- Carries motor, bowl and mains parts in a benchtop centrifuge. Millimetres from the rotor's axis: x right, y back; z from its underside.
- Plastic base: 3.5 screws at (±74, -100), (±46, 92). Clear its 11 mm bosses at (±118, -65), (±95.5, 95.5).
- Motor with rotor, 2.5 kg: three M4 buffers at radius 48, one at +y.
- Bowl: M6 pillars at (±44, ±48).
- Burst guard, screwed on from above later: M5 pairs 14 apart, radius 120, 40° either side of ±x.
- On M3 standoffs: drive board, 124 x 60 round (0, -90), cooled from below; mains supply, 44.5 x 95.3 round (-79, 0), closed beneath.
- M3: brake resistor (73.3, -12), (94.7, 28); thermostat (101, -10), (101, 14).
- Cable ties (-50, 68), (72, -52); M4 earth studs (22, 72), (62, 74).
- C14 inlet, clipping into 2 mm panel: opening 47.5 x 27.5, outer face y 125.5, centre z 37.
- 2,000 yearly.

One plate can place all these parts from a single datum, so I laser-cut it from galvanised steel and bend up one tab for the inlet. At 2,000 a year a blanking tool isn't worth its cost. The inlet's clips set the thickness at 2 mm. The zinc needs no paint, so the earth studs sit in bare metal.

The plate is 220 mm wide, with its rear corners cut off slantwise to pass the base's bosses. The tab is 66 mm wide, which leaves 9 mm on each side of the opening. The opening starts 19 mm above the bend, so bending doesn't distort it.

The guard goes on when the plate's underside is out of reach. Its eight holes are therefore 6.4 mm, for clinch nuts. Four slots of 30 x 7 mm let air up to the drive board; under the mains supply there are only the standoffs' holes. A 60 mm hole lies below the motor.

The part in build123d (millimetres):

```python
"""Chassis."""

from build123d import *

CLEAR = 3.4
BIG_CLEAR = 4.5
GUARD_R = 104
GUARD_T = 2
LEG_TURNS = (40, 140, 220, 320)
LEG_HOLES = [(14, -7), (14, 7)]
CLINCH_HOLE = 6.4
SHEET = 2
BEND_R = 2
CHASSIS_Z = 33
CHASSIS_TOP = CHASSIS_Z + SHEET
CHASSIS_EDGE = [(70, -128), (110, -66), (110, 66), (86, 96), (33, 108)]
CHASSIS_SCREWS, CHASSIS_HOLE = [(-74, -100), (74, -100), (-46, 92), (46, 92)], 3.9
CHASSIS_TIES = [(-50, 68), (72, -52)]
ISOLATOR_R = 48
PILLARS, PILLAR_HOLE = [(x, y) for x in (-44, 44) for y in (-48, 48)], 6.4
BOARD_AT = (0, -90)
BOARD_HOLES = (124, 60)
SUPPLY_AT = (-79, 0)
SUPPLY_HOLES = (44.5, 95.3)
RESISTOR_AT, RESISTOR_HOLES = (84, 8), [(-10.7, -20), (10.7, 20)]
THERMOSTAT_AT = (101, 2)
THERMOSTAT_HOLES = 24
EARTH_AT = (22, 72)
STRAPS_AT = (62, 74)
INLET_Y, INLET_Z, INLET_CUT, INLET_TAB_Z = 125.5, 70, (47.5, 27.5), 90  # IEC 60320 C14
CUT = Mode.SUBTRACT
ISOLATORS = [tuple(p.position)[:2] for p in PolarLocations(ISOLATOR_R, 3, 90)]
STANDOFFS = [(x + i * w / 2, y + j * h / 2) for (x, y), (w, h) in ((BOARD_AT, BOARD_HOLES), (SUPPLY_AT, SUPPLY_HOLES))
             for i in (-1, 1) for j in (-1, 1)]
LEGS = [Rot(0, 0, turn) * Pos(GUARD_R + GUARD_T, 0, CHASSIS_TOP) for turn in LEG_TURNS]
GUARD_SCREWS = [tuple((leg * Pos(*p)).position)[:2] for leg in LEGS for p in LEG_HOLES]
THERMOSTAT_SCREWS = [(THERMOSTAT_AT[0], THERMOSTAT_AT[1] + side * THERMOSTAT_HOLES / 2) for side in (-1, 1)]


def holes(spots, d):
    with BuildSketch() as circles:
        with Locations(*spots):
            Circle(d / 2)
    return circles.sketch


def flange(plane, width, length, angle=90):
    """A bend and its leg. The plane's origin is the middle of the sheet's lower edge, x runs on and y is the side it folds to."""
    r = BEND_R + SHEET / 2
    with BuildPart() as leg:
        with BuildSketch(plane):
            with BuildLine():
                bend = CenterArc((0, BEND_R + SHEET), r, -90, angle)
                PolarLine(bend @ 1, length, angle)
            trace(line_width=SHEET)
        extrude(amount=width / 2, both=True)
    return leg.part


CHASSIS_BEND_Y = INLET_Y - SHEET - BEND_R
RESISTOR_SCREWS = [(RESISTOR_AT[0] + x, RESISTOR_AT[1] + y) for x, y in RESISTOR_HOLES]


def chassis_plan():
    half = [*CHASSIS_EDGE, (CHASSIS_EDGE[-1][0], CHASSIS_BEND_Y)]
    with BuildSketch() as plan:
        Polygon(*half, *[(-x, y) for x, y in half[::-1]], align=None)
        fillet(plan.vertices().filter_by_position(Axis.Y, -200, CHASSIS_BEND_Y - 1), 5)
        add([holes(CHASSIS_SCREWS, CHASSIS_HOLE), holes(ISOLATORS, BIG_CLEAR), holes(PILLARS, PILLAR_HOLE), holes([(0, 0)], 60)], mode=CUT)
        add([holes(STANDOFFS, 4.2), holes([EARTH_AT, STRAPS_AT], 4), holes(GUARD_SCREWS, CLINCH_HOLE)], mode=CUT)
        add(holes(RESISTOR_SCREWS + THERMOSTAT_SCREWS, CLEAR), mode=CUT)
        with Locations(BOARD_AT), GridLocations(0, 14, 1, 4):  # vents; under the mains supply the plate is closed
            SlotOverall(30, 7, mode=CUT)
        for spot, turn in zip(CHASSIS_TIES, (90, 0)):
            with Locations(Location(spot, turn)), GridLocations(7, 0, 2, 1):
                Rectangle(3, 5, mode=CUT)
    return plan.sketch


with BuildPart() as chassis:
    extrude(chassis_plan(), amount=SHEET)
    add(flange(Plane((0, CHASSIS_BEND_Y, 0), (0, 1, 0), (1, 0, 0)), 2 * CHASSIS_EDGE[-1][0], INLET_TAB_Z - CHASSIS_TOP - BEND_R))
    with Locations((0, INLET_Y, INLET_Z - CHASSIS_Z)):
        Box(INLET_CUT[0], 3 * SHEET, INLET_CUT[1], mode=CUT)

result = chassis.part
```
